- Carries a camera, its light and their guard, about 0.4 kg together, on a robot's wrist.
- Datum: the back face of the bracket that the shelf's end butts against, and the shelf's centre line.
- Bracket: three M2.5 screws reach 5.5 mm into the shelf's end, on the centre line and 16 mm to each side.
- Six feet, 28 mm wide and 5 mm thick, stand on top, centred 17, 34, 51, 68, 85 and 102 mm from the datum. Each has two M2.5 threads, 9 mm to either side.
- Camera: two M3 screws from below, on the centre line at 59.5 and 76.5 mm.
- Two braces below, 6 mm thick and 16 mm to each side, each with an M2.5 thread at 93.5 mm.
- The camera's cable plug and grommet need a 9 mm hole at 25.5 mm, 9 mm to one side.
- One per robot, 1,000 yearly.

Everything here is screwed to flat faces, so a piece of flat bar does the job. It is 6061-T6, 38 × 8 mm, sawn to 111.5 mm, rounded at its edges, drilled and anodised.

The width brings the edges flush with the outer faces of the braces. The thickness comes from the end threads: an M2.5 thread in the middle of 8 mm leaves 2.75 mm on each side. Strength isn't in question. Even without braces, 0.4 kg at 55 mm gives 216 N mm on a section of 405 mm³, about 0.5 MPa.

Twelve 2.9 mm holes take the feet's screws from below, so no head is in the camera's way. Two 3.4 mm holes serve the camera, and two more of 2.9 mm the braces. The 9 mm cable hole lies midway between the first two rows of feet, with 2.5 mm of metal to the nearest screw hole.

Sawn bar has sharp edges, and the corners of the free end stand 7 mm behind the last foot, on a robot that works beside people. So those two corners are rounded to 3 mm and the outer edges to 0.5 mm. That still leaves the 4.5 mm heads of the braces' screws on flat metal, 0.25 mm from the rounding. Only the edges of the datum end stay square, as they lie against the bracket.

CAD program (OpenSCAD, mm):

```openscad
// Camera shelf. The datum face is at z = -16.5, and the shelf runs from it toward -z. Its top faces +x, and its centre line is at y = 0.

$fn = 96;
eps = 0.01;

PITCH_M2_5 = 0.45;
CLEARANCE_M2_5 = 2.9;
CLEARANCE_M3 = 3.4;
BRACKET_FRONT = -6.5;
BRACKET_THICK = 10;
BRACKET_WIDTH = 38;
BRACKET_BACK = BRACKET_FRONT - BRACKET_THICK;
SHELF_UNDER = 103;
SHELF_THICK = 8;
SHELF_END = -128;
SHELF_MIDDLE = SHELF_UNDER + SHELF_THICK / 2;
SHELF_CORNER = 3;  // rounded, as the arm works beside people
SHELF_EDGE = 0.5;
BRACE_SIDE = 16;
BRACE_FOOT = -110;
CAGE_THICK = 5;
CAGE_PITCH = 17;
CAGE_RINGS = 5;
CAGE_SCREW = 9;
LIGHT_BACK = -31;
CAMERA_SCREWS = [-76, -93];
CABLE_HOLE = [-9, -42, 9];  // y, z, diameter

function drill_depth(pitch, thread) = thread + 2 * pitch;

// Thread for a screw that reaches so far in.
function thread_depth(pitch, reach) = reach + 2 * pitch;

KIT_SCREW = 12;
KIT_SUNK = 3.5;
KIT_THREAD = thread_depth(PITCH_M2_5, KIT_SCREW + KIT_SUNK - BRACKET_THICK);
CAGE_STATIONS = [for (k = [0 : CAGE_RINGS]) LIGHT_BACK - CAGE_THICK / 2 - k * CAGE_PITCH];

// A blind tapped hole under z = 0.
module tapped(m, pitch, thread) {
    core = (m - pitch) / 2;
    deep = drill_depth(pitch, thread);
    rotate_extrude()
        polygon([
            [0, eps], [m / 2, eps], [m / 2, -thread], [core, -thread],
            [core, -deep], [0, -deep - core * tan(20)]
        ]);
}

// A hole through the shelf, along x.
module shelf_hole(y, z, d) {
    translate([SHELF_UNDER - eps, y, z])
        rotate([0, 90, 0])
            cylinder(h = SHELF_THICK + 2 * eps, d = d);
}

module rounded_section(size) {
    offset(r = SHELF_EDGE)
        offset(delta = -SHELF_EDGE)
            square(size, center = true);
}

// A disc with rounded rims, for a corner at the free end.
module shelf_corner() {
    rotate([0, 90, 0])
        rotate_extrude()
            intersection() {
                rounded_section([2 * SHELF_CORNER, SHELF_THICK]);
                translate([0, -SHELF_THICK])
                    square([2 * SHELF_CORNER, 2 * SHELF_THICK]);
            }
}

// Round the top and the underside, except where they meet the bracket
module shelf_plate() {
    hull() {
        translate([SHELF_MIDDLE, 0, BRACKET_BACK - eps])
            linear_extrude(height = eps)
                rounded_section([SHELF_THICK, BRACKET_WIDTH]);
        for (side = [1, -1])
            translate([SHELF_MIDDLE, side * (BRACKET_WIDTH / 2 - SHELF_CORNER), SHELF_END + SHELF_CORNER])
                shelf_corner();
    }
}

difference() {
    shelf_plate();
    for (y = [BRACE_SIDE, 0, -BRACE_SIDE])
        translate([SHELF_MIDDLE, y, BRACKET_BACK])
            tapped(2.5, PITCH_M2_5, KIT_THREAD);
    for (z = CAGE_STATIONS, side = [1, -1])
        shelf_hole(side * CAGE_SCREW, z, CLEARANCE_M2_5);
    for (z = CAMERA_SCREWS)
        shelf_hole(0, z, CLEARANCE_M3);
    shelf_hole(CABLE_HOLE[0], CABLE_HOLE[1], CABLE_HOLE[2]);
    for (side = [1, -1])
        shelf_hole(side * BRACE_SIDE, BRACE_FOOT, CLEARANCE_M2_5);
}
```
